- Carries the only guide rail of a gantry's long axis, on top of a welded box beam 152.4 mm wide and 4995 mm long with a 6.35 mm wall.
- Rail: size 25, 23 mm wide, 4980 mm long, with an M6 screw every 60 mm. The screws reach 7 mm below the rail's base.
- A peeled shim of up to 0.5 mm lies under the rail, because no machine in the shop can mill this length.
- Two guide blocks, 84 mm long and 692 mm apart, each push up to 5.7 kN sideways in normal moves and about 22 kN in a crash stop.
- The beam's wall should not be drilled.
- 25 needed each year.

A 6.35 mm wall would hold the threads only if drilled, so the rail gets its own bar. Flat mild steel, 9.5 mm thick and 4980 mm long, is sawn and welded on. The 83 M6 holes are drilled and tapped in line afterwards, when welding can no longer pull them out of line. They are drawn right through, but the point of an ordinary 5 mm drill would then cut 1.5 mm into the beam. So that drill stops short of the beam, a flat-ended one takes the hole to 9 mm deep, and a bottoming tap leaves the 7 mm of thread that a screw needs where the shim is thinnest. With the shim in place each screw has 6.5 mm of thread and ends 3 mm short of the beam.

At 44.5 mm the bar is almost twice as wide as the rail, which leaves 10.7 mm on each side so that weld fillets stay clear of it.

There is no shoulder, since it could not be milled true. Sideways load is held by screw friction, about 2 kN each. Three screws near a block cover the 5.7 kN of normal moves. They don't cover 22 kN, so the rail's line must be checked after a crash stop.

CAD program (FreeCAD, mm):

```python
"""X rail pad."""

import FreeCAD as App
import Part
from FreeCAD import Vector


def row(first, pitch, count):
    return [first + k * pitch for k in range(count)]


def spread(pitch, count, about=0):
    return row(about - pitch * (count - 1) / 2, pitch, count)


INCH = 25.4
BAR10 = 9.525
RAIL_PITCH = 60
RAILS = {25: dict(screw=6)}  # size: screw
X_RAIL_L = 4980
PAD_W = 1.75 * INCH


def holes(span, d, at):
    return [Part.makeCylinder(d / 2, span[1] - span[0], Vector(x, y, span[0])) for x, y in at]


def stations(length, pitch):
    """Screw places along a rail or rack, from its middle."""
    return spread(pitch, int((length - 40) // pitch) + 1)


def along(length, pitch, across=0, middle=0):
    return [(middle + s, across) for s in stations(length, pitch)]


# too long to be milled true: its one rail is levelled on a shim
bar = Part.makeBox(X_RAIL_L, PAD_W, BAR10, Vector(-X_RAIL_L / 2, -PAD_W / 2, 0))
bar = bar.cut(holes((0, BAR10), RAILS[25]["screw"], along(X_RAIL_L, RAIL_PITCH)))

result = bar
Part.show(result)
```
